The shoulder pod of a toy robot turns in the torso, holds the arm and carries a lamp behind a lens. This is its front half, for the right side.

From the shoulder axis, with x outward from the robot's middle, y up and z forward:
- The back half meets at z = 0. Its 4.9 mm sockets open at x 52.8, y 5.5, z -6.4 and at x 42.2, y -14.5, z 0.
- The torso wall, x 32 to 35.3, has a 15.6 mm bore. An O-ring of 13 × 1.5 mm at x 33.6 must brake the arm there.
- At 97 degrees forward, a torso stop must end the turn just inside that wall. The stop reaches from x 29.2 to the wall and begins 10 mm from the axis. 17 N at the hand, 85 mm away, gives 1.4 N m.
- The upper arm enters from below, leaning out 22 degrees, with a 5.25 mm notch for a pin on the upper socket's line. Its axis runs 40 mm up from x 63.5, y -28.3. A web on its inner side, with its front at about z 4, reaches into the pod too.
- The lens covers x 39 to 54, y -16 to 16, with its back at z 16.6; the lamp is at x 45.2, y -1.6.
- Lamp leads come from the torso in a 3 mm sleeve.
- 100,000 a year.

The pod and its axle are split along the same plane, so one ABS moulding carries half of each and the torso traps the axle without a fastener.

The stub is 15.3 mm thick with a 4.4 mm bore for the sleeve. A 19 mm flange keeps it in the torso. The O-ring's 13 mm groove squeezes the ring by 0.2 mm in the bore. A lug beside the flange meets the stop about 10 mm from the axis, with some 145 N over 5 × 2.3 mm, or 13 MPa. At the groove the wall is still 4.3 mm.

Where the sleeve enters the pod, the hole is only 2.6 mm, so the halves squeeze it and take any pull off the lamp.

The upper screw post is long and passes through the arm's notch, which pins the arm. One rib bears on the arm's front just below its top, and another on the front of its web. The lens sits in a pocket with an open floor for the lamp. Elsewhere the wall is 1.6 mm.

The model, in CadQuery:

```python
"""Right pod front, from the shoulder axis. It is drawn as the left one, with x outward, and mirrored at the end: in the result, outward is -x."""

import math
import cadquery as cq

WALL = 1.6
RIB = 1.3
DRAFT = 1.0
PIN_DRAFT = 0.9
BORE_DRAFT = 0.6
SKIN_DRAFT = 1.5
SHUT_OFF = 3  # draft of an edge at which the mould's halves slide shut on each other
PAST = 0.5  # how far a room reaches past its seam
PILOT = 1.8
PILOT_DEPTH = 16.5
POST = 4.8
SPIGOT = 1.2
ELBOW = (63.5, -28.3)  # where the axes of upper arm and forearm meet, from the shoulder axis
SPLAY = 22
POD = ((-25, 33, 46.5, -22, 22, 2.4), (-10, 33, 52.5, -24.5, 24.5, 2.5), (3, 33, 57.5, -25, 25, 2.6), (23.5, 33.5, 58.5, -25, 25, 2.6))
POD_ENDS = (17, 20)
POD_FACE = 35.7
CAP = ((-1.5, 47, 60, -13, 13, 2.2), (9, 46, 62.5, -15, 15, 2.2), (18.5, 46, 62.5, -15, 15, 2.2))
CAP_ENDS = (5, 9)
POD_LENS = [(39, 15.8, 6), (53.6, 15.8, 6.4), (51.6, -1, 30), (46, -15.8, 2.6), (41.3, -15.8, 2.6), (38.8, -2, 30)]
POD_SCREWS = [(52.8, 5.5), (42.2, -14.5)]  # the upper one pins the upper arm
STUB_D, STUB_BORE, STUB_FLANGE, STUB_END = 15.3, 4.4, 19, 30.3  # thick-walled, as its halves carry the torque against the stops
STUB_LUG, LUG_X = [(-4, 6.2), (-13.2, 4.9)], (29, 31.5)  # the lug that meets the torso's stops: root and tip (up, half depth), and its sides
BRAKE_RING, BRAKE_X = (13, 1.5), 33.6  # O-ring that holds the arm's pose
SLEEVE_GRIP = 2.6
POD_SEAT, POD_WINDOW = 16.6, (41.7, 48.6, -7, 11, 3.3)  # the floor behind the lens and its opening
POD_GATE = (44.2, 47.2, 14, 16.3, 0.5)  # the opening under the lens's gate
UPPER_ARM = ((-9, -1, 10.8, -4.6, 10, 2.3), (5, -3.8, 10.4, -4.6, 10.8, 2.3), (17, -5, 7.6, -4.2, 10.4, 2.3), (28, -6, 6, -3.6, 9.2, 2.3), (40, -6, 6, -3.4, 8.4, 2.3))
ARM_HALF = 6.4
WEB, WEB_END = (-4, 5, 15.4, 30, 4.2), -10.6  # from the upper arm into the pod


def tan(degrees):
    return math.tan(math.radians(degrees))


def running(steps):
    """The running total of the steps, from 0."""
    run = [0]
    for step in steps:
        run.append(run[-1] + step)
    return run


def section(y, x0, x1, seam, high, n, tilt):
    """Half of a superellipse from x0 to x1 on the seam, high above it. n: 2 an ellipse, 3 full. It leans in by the draft."""
    x, wide = (x0 + x1) / 2, (x1 - x0) / 2
    lean = min(tan(SKIN_DRAFT) * abs(high), 0.6 * wide)
    turns = [k * math.pi / 200 for k in range(201)]
    rise = [math.sin(t) ** (2 / n) if 0 < k < 200 else 0 for k, t in enumerate(turns)]
    fine = [
        cq.Vector(x + (wide - lean * r) * math.copysign(abs(math.cos(t)) ** (2 / n), math.cos(t)), y + tilt * abs(high) * r, seam + high * r)
        for t, r in zip(turns, rise)
    ]
    run = running((b - a).Length for a, b in zip(fine, fine[1:]))
    points = [fine[0]]
    for k in range(1, 12):
        s = run[-1] * k / 12
        i = sum(r <= s for r in run) - 1
        points.append(fine[i] + (fine[i + 1] - fine[i]) * ((s - run[i]) / (run[i + 1] - run[i])))
    points.append(fine[-1])
    ways = [cq.Vector(-lean, way * tilt * abs(high), way * high).normalized() * (run[-1] / 12) for way in (1, -1)]
    return cq.Edge.makeSpline(points, tangents=ways, parameters=list(range(13)), scale=False)


def between(rows, y):
    k = min(max(sum(r[0] <= y for r in rows), 1), len(rows) - 1)
    a, b = rows[k - 1], rows[k]
    return [u + (v - u) * (y - a[0]) / (b[0] - a[0]) for u, v in zip(a, b)]


def faired(rows):
    """Many rows on a fair curve that starts and ends at the given ones and rounds off the corners between them."""
    for _ in range(5):
        cuts = [[u + (v - u) * t for u, v in zip(a, b)] for a, b in zip(rows, rows[1:]) for t in (0.25, 0.75)]
        rows = [rows[0], *cuts[1:-1], rows[-1]]
    return rows


def closed(row, left, depth, inset):
    """A row that lies so far from an end which closes over a depth, as a dome."""
    if depth is None:
        return row
    depth = max(depth - inset, 1)
    if left >= depth:
        return row
    y, x0, x1, high, n = row
    x, f = (x0 + x1) / 2, 0.12 + 0.88 * math.sqrt(max(1 - (1 - left / depth) ** 2, 0))
    return [y, x + (x0 - x) * f, x + (x1 - x) * f, high * f, n]


def even(rows):
    """Rows at even steps along the outline."""
    run = running(math.hypot(b[0] - a[0], max(abs(v - u) for u, v in zip(a[1:4], b[1:4]))) for a, b in zip(rows, rows[1:]))
    count = min(max(round(run[-1] / 3.5), 14), 30)
    return [between([[s, *r] for s, r in zip(run, rows)], run[-1] * k / count)[1:] for k in range(count + 1)]


def body(rows, side, inset=0, start=None, end=None):
    """The half of a smooth solid on that side of z = 0, lofted along y over rows (y, x0, x1, z0, z1, n) and set in by inset.
    A body that is set in reaches a little past its seam. start, end: see closed; None cuts square."""
    rows = faired([(y, x0, x1, abs(z1 if side > 0 else z0), n) for y, x0, x1, z0, z1, n in rows])
    low, top, fine = rows[0][0] + inset, rows[-1][0] - inset, []
    for k in range(201):
        y = low + (top - low) * (1 - math.cos(k * math.pi / 200)) / 2
        a, r, b = (between(rows, y + d) for d in (-1, 0, 1))
        r[1:4] = [r[i] + inset * math.hypot(1, (b[i] - a[i]) / 2) * (1 if i == 1 else -1) for i in (1, 2, 3)]
        fine.append(closed(closed(r, y - low, start, inset), top - y, end, inset))
    past, middle, reach = PAST * (inset > 0), (low + top) / 2, (top - low) / 2
    ribs = [
        section(y, x0, x1, -side * past, side * (high + past), n, tan(DRAFT) * (middle - y) / reach)
        for y, x0, x1, high, n in even(fine)
    ]
    loft = cq.Solid.makeLoft([cq.Wire.assembleEdges([rib]) for rib in ribs])
    skin = next(face for face in loft.Faces() if face.geomType() == "BSPLINE")
    rims = sorted(skin.Edges(), key=lambda e: abs(e.startPoint().y - e.endPoint().y))
    chords = [cq.Edge.makeLine(e.startPoint(), e.endPoint()) for e in rims[:2]]
    loops = [[rims[0], chords[0]], [rims[1], chords[1]], [*rims[2:], *chords]]
    flats = [cq.Face.makeFromWires(cq.Wire.assembleEdges(loop)) for loop in loops]
    solid = cq.Solid.makeSolid(cq.Shell.makeShell([skin, *flats]))
    return solid if solid.Volume() > 0 else cq.Solid.makeBox(400, 400, 400, cq.Vector(-200, -200, -200)).cut(solid)


def outline(points, z=0, inset=0):
    """A closed wire at height z through corners (x, y) or (x, y, radius), set in by inset."""
    area = sum(a[0] * b[1] - a[1] * b[0] for a, b in zip(points, [*points[1:], points[0]]))
    points = list(points if area > 0 else points[::-1])
    corners = []
    for a, b, c in zip([points[-1], *points], points, [*points[1:], points[0]]):
        p = cq.Vector(b[0], b[1], z)
        u, v = (p - cq.Vector(a[0], a[1], z)).normalized(), (cq.Vector(c[0], c[1], z) - p).normalized()
        turn = math.atan2(u.cross(v).z, u.dot(v))
        inward = cq.Vector(0, 0, 1).cross(u + v).normalized()
        p = p + inward * (inset / math.cos(turn / 2))
        r = math.copysign(max(b[2] - math.copysign(1, turn) * inset, 0.2), turn) if len(b) > 2 else 0
        corners.append((p - u * (r * math.tan(turn / 2)), p + inward * (r * (1 / math.cos(turn / 2) - 1)), p + v * (r * math.tan(turn / 2))))
    edges = []
    for (a, m, b), (c, _, _) in zip(corners, [*corners[1:], corners[0]]):
        if a != b:
            edges.append(cq.Edge.makeThreePointArc(a, m, b))
        edges.append(cq.Edge.makeLine(b, c))
    return cq.Wire.assembleEdges(edges)


def prism(points, z0, z1, draft=DRAFT, inset=0):
    """An outline drawn from z0 to z1; it narrows on its way by the draft (and widens by a negative one)."""
    return cq.Solid.makeLoft([outline(points, z0, inset), outline(points, z1, inset + tan(draft) * abs(z1 - z0))], True)


def oblong(x0, x1, y0, y1, r=0):
    return [(x, y, r) if r else (x, y) for x, y in ((x0, y0), (x1, y0), (x1, y1), (x0, y1))]


def disc(radius, a, b):
    """The front half of a disc from a to b along x, with drafted faces."""
    whole = cq.Workplane("YZ", origin=(a - 1, 0, 0)).circle(radius).extrude(b - a + 2)
    return whole.intersect(prism(oblong(a, b, -50, 50), 0, 40))


def rib(x0, x1, y0, y1, tip, root):
    """A rib, or the blade of steel that leaves a slot: of that size at its tip, and thicker towards its root."""
    return prism(oblong(x0, x1, y0, y1), tip, root, -DRAFT)


def post(at, tip, root):
    """The boss that a screw cuts its thread in."""
    seat = tip + SPIGOT
    wide = POST / 2 + tan(PIN_DRAFT) * (root - seat)
    pilot = [(0, root), (0, tip + PILOT_DEPTH), (PILOT / 2 - tan(BORE_DRAFT) * PILOT_DEPTH, tip + PILOT_DEPTH), (PILOT / 2, tip)]
    profile = [(POST / 2 - 0.3, tip), (POST / 2, tip + 0.3), (POST / 2, seat), (wide, root), *pilot]
    return cq.Workplane("XZ").polyline(profile).close().revolve(360, (0, 0, 0), (0, 1, 0)).translate((at[0], at[1], 0))


def shell(outside, room, inside, proud, openings):
    """A half shell: the room and the openings are taken out of it but for the ribs and bosses inside. The proud ones also stand out past the seam."""
    core = room.val().fuse(*openings).clean()
    core = core.cut(*inside, *(boss.val() for boss in proud)).clean()
    half = outside.cut(core)
    above = cq.Workplane("XY").box(600, 600, 300, centered=(True, True, False))
    for boss in proud:
        half = half.union(boss.cut(above))
    return half


def pod_form(inset=0):
    return (
        cq.Workplane(obj=body(POD, 1, inset, *POD_ENDS))
        .union(cq.Workplane(obj=body(CAP, 1, inset, *CAP_ENDS)))
        .cut(prism(oblong(20, POD_FACE + inset, -40, 40), -1, 30, -DRAFT, tan(DRAFT)))
    )


def stub():
    """The hollow axle of the arm, with its flange, its stop lug and the groove of its friction ring."""
    steps = (
        (STUB_FLANGE, STUB_END, STUB_END + 1.45),
        (STUB_D, STUB_END + 0.7, BRAKE_X - 1),
        (BRAKE_RING[0], BRAKE_X - 1.5, BRAKE_X + 1.5),
        (STUB_D, BRAKE_X + 1, POD_FACE + 1.2),
    )
    wedge = cq.Workplane("YZ", origin=(20, 0, 0)).polyline([*STUB_LUG, *((y, -z) for y, z in STUB_LUG[::-1])]).close().extrude(20)
    axle = wedge.intersect(prism(oblong(*LUG_X, STUB_LUG[1][0] + 0.02, STUB_LUG[0][0] - 0.02), 0, 40))
    for d, a, b in steps:
        axle = axle.union(disc(d / 2, a, b))
    return axle


def elbow():
    return cq.Location(cq.Vector(*ELBOW, 0)) * cq.Location(cq.Vector(0, 0, 0), cq.Vector(0, 0, 1), SPLAY)


def upper_arm_seat():
    """The upper arm as it lies in its pod."""
    return elbow() * cq.Location(cq.Vector(0, 0, 0), cq.Vector(0, 1, 0), 90)


def upper_arm_limbs(inset=0):
    web = prism(oblong(*WEB), -0.6, WEB_END + inset, 2, inset)
    return [body(UPPER_ARM, 1, inset), body(UPPER_ARM, -1, inset), web]


def pod_openings():
    """For the upper arm, and for the lamp's leads: they come through the stub in a sleeve, which the pod's halves squeeze onto them."""
    limbs = [limb.moved(upper_arm_seat()) for limb in upper_arm_limbs(-0.2)]
    grip = cq.Solid.makeCylinder(SLEEVE_GRIP / 2, WALL + 2, cq.Vector(POD_FACE - 1, 0, 0), cq.Vector(1, 0, 0))
    return [*limbs, disc(STUB_BORE / 2, LUG_X[0] - 1, POD_FACE - 0.2).val(), grip]


def arm_cradle():
    """The rib that bears on the upper arm's flank, just below its top."""
    top = UPPER_ARM[-1][0]
    return rib(0.3, 9.5, top - 2.5, top - 0.8, 3, 30).moved(elbow()).cut(body(UPPER_ARM, 1, -0.05).moved(upper_arm_seat()))


def web_cheek():
    """The rib that bears on the upper arm's web, so that the lip of the opening does not."""
    face = abs(WEB[0]) - 0.22
    return rib(WEB_END + 1, WEB_END + 1 + RIB, WEB[2] - 2, WEB[3] - WEB[4], face, 30).moved(elbow())


def make_left_pod_front():
    skin = pod_form().union(stub())
    ribs = [prism(POD_LENS, POD_SEAT - RIB, 30, -DRAFT, -RIB), arm_cradle(), web_cheek()]
    # each screw's place, and where its tube ends
    posts = [post(at, z - SPIGOT, 30) for at, z in zip(POD_SCREWS, (-ARM_HALF, 0))]
    front = shell(skin, pod_form(WALL), ribs, posts, pod_openings())
    # the pocket of the lens, the opening in its floor, and the one under its gate
    front = (
        front.cut(prism(POD_LENS, POD_SEAT, 30, -DRAFT, -0.05))
        .cut(prism(oblong(*POD_WINDOW), POD_SEAT - 2, 30, -DRAFT))
        .cut(prism(oblong(*POD_GATE), POD_SEAT, POD_SEAT - 2, -SHUT_OFF))
    )
    rims = [rim for face in front.faces("%BSPLINE").vals() for rim in face.innerWires()]
    return front.newObject(max(rims, key=lambda rim: rim.Center().z).Edges()).fillet(0.3)


result = make_left_pod_front().mirror("YZ")
```
